One arm of a small lock stirrup in a pallet stopper has to swing freely about 21° on a fixed boss, held by a tight M3 screw. From the boss's face, the arm begins at 0.4 mm and is 1.2 mm thick, with a 4.9 mm hole. The screw has a spring washer 5.6 mm across under its head. Only a light spring of a few newtons loads the arm. Design the piece that goes between screw and arm, 400 a year, for a dry indoor hall.

If the screw clamped the arm directly, it could be tight or the arm could swing, but not both. A flanged collar separates the two: the screw clamps the collar to the boss, and the arm turns on it.

The barrel is 4.7 mm across in the 4.9 mm hole, and 1.9 mm long. The arm ends 1.6 mm from the boss, so 0.3 mm stays free on its outer side. A head 7 mm across and 1 mm thick overlaps the hole by about 1 mm all round and keeps the arm on. It also gives the 5.6 mm washer a full seat.

The bore is 3.1 mm, close on the M3 screw, which leaves 0.8 mm of wall. With so little load I choose free-cutting steel, turned from bar in one go, with nickel plating against rust.

CAD program (CadQuery, mm):

```python
"""Short collar."""

import cadquery as cq

SLEEVE_OD, SLEEVE_BORE, SLEEVE_HEAD_D, SLEEVE_HEAD_T, SLEEVE_LENGTHS = 4.7, 3.1, 7, 1, (5.2, 1.9)

length = SLEEVE_LENGTHS[1]

result = (
    cq.Workplane("XY")
    .circle(SLEEVE_OD / 2)
    .extrude(length)
    .faces("<Z")
    .edges()
    .chamfer(0.2)
    .union(cq.Workplane("XY", origin=(0, 0, length)).circle(SLEEVE_HEAD_D / 2).extrude(SLEEVE_HEAD_T))
    .cut(cq.Workplane("XY").circle(SLEEVE_BORE / 2).extrude(length + SLEEVE_HEAD_T))
)
```
